Design the fan that cools a 1,300 W router motor from its own shaft at 23,000 rpm. Heights from the casing joint: the shaft seat measures 16.1 mm, and a 21 mm collar at 18 stops the fan; air comes from below through a fixed ring with a 52 mm opening, its top at 5.5, and must leave upward through slots on a 29 mm radius in the chamber's roof at 22. The chamber is 71.7 mm across at its narrowest beside the fan, and the air carries carbon and wood dust.

Air arrives round the shaft and must leave near the rim, which calls for a centrifugal fan. Eleven straight radial blades hang under a 2 mm disc. The disc separates intake from outlet, so air cannot slip back down to the eye.

At 66 mm across, the fan leaves at least 2.5 mm to the chamber wall, where the air turns up toward the slots. The blades run from 16.5 to 32.5 mm radius: their inner part stands over the opening, and the outer part runs 1.5 mm above the fixed ring, which limits leakage.

The rim moves at π x 0.066 x 383 = 79 m/s. As a thin ring, glass-filled nylon then carries 1,360 x 79² = 8.5 N/mm². The blades load the disc more: each weighs 0.28 g and pulls outward with 0.00028 x 2,409² x 0.0245 = 40 N, 5.3 mm below the middle of the disc. If the disc's root at the hub, 24.3 mm across, takes all of that bending, it carries 6 x 11 x 40 x 5.3 / (π x 24.3 x 2²) = 46 N/mm². Together that is about 55 N/mm², half of the 110 or so that moist nylon bears at room temperature. Warm nylon bears less, so the fan must pass an overspeed run at its working heat before it goes into series. It is moulded in one piece with 1 degree of draft on blades and hub. The 16 mm bore presses on the seat by 0.1 mm, and the 22 mm hub gives that grip a 3 mm wall.

CAD program (CadQuery, mm):

```python
"""Fan, the way up it runs. z = 0 is the hub's lower end, 6 above the casing joint."""

from math import radians, tan
import cadquery as cq

DRAFT = 1
FAN_SEAT = 16
FAN_D = 66
FAN_H = 12
FAN_DISC = 2
FAN_BLADES = 11


def slope(angle):
    return tan(radians(angle))


def down(z=0):
    """A sketch plane that extrudes downward; its y is the piece's -y."""
    return cq.Plane(origin=(0, 0, z), xDir=(1, 0, 0), normal=(0, 0, -1))


root = FAN_H - FAN_DISC
hub_r = FAN_SEAT / 2 + 3

# Disc and hub, with the seat bored through
body = (
    cq.Workplane("XZ")
    .polyline([
        (FAN_SEAT / 2, 0),
        (hub_r, 0),
        (hub_r + root * slope(DRAFT), root),
        (FAN_D / 2, root),
        (FAN_D / 2 - FAN_DISC * slope(DRAFT), FAN_H),
        (FAN_SEAT / 2, FAN_H),
    ])
    .close()
    .revolve(360, (0, 0, 0), (0, 1, 0))
)

# Inside corner where the hub stands on the disc: third radius after the seat and the hub's end
body = body.edges("%CIRCLE").edges(cq.selectors.RadiusNthSelector(2)).fillet(1)

blades = (
    cq.Workplane(down(root))
    .polarArray(FAN_D / 2 - 0.5 - 16 / 2, 0, 360, FAN_BLADES)
    .rect(16, 1.6)
    .extrude(FAN_H - 3, taper=DRAFT)
)

result = body.union(blades)
```
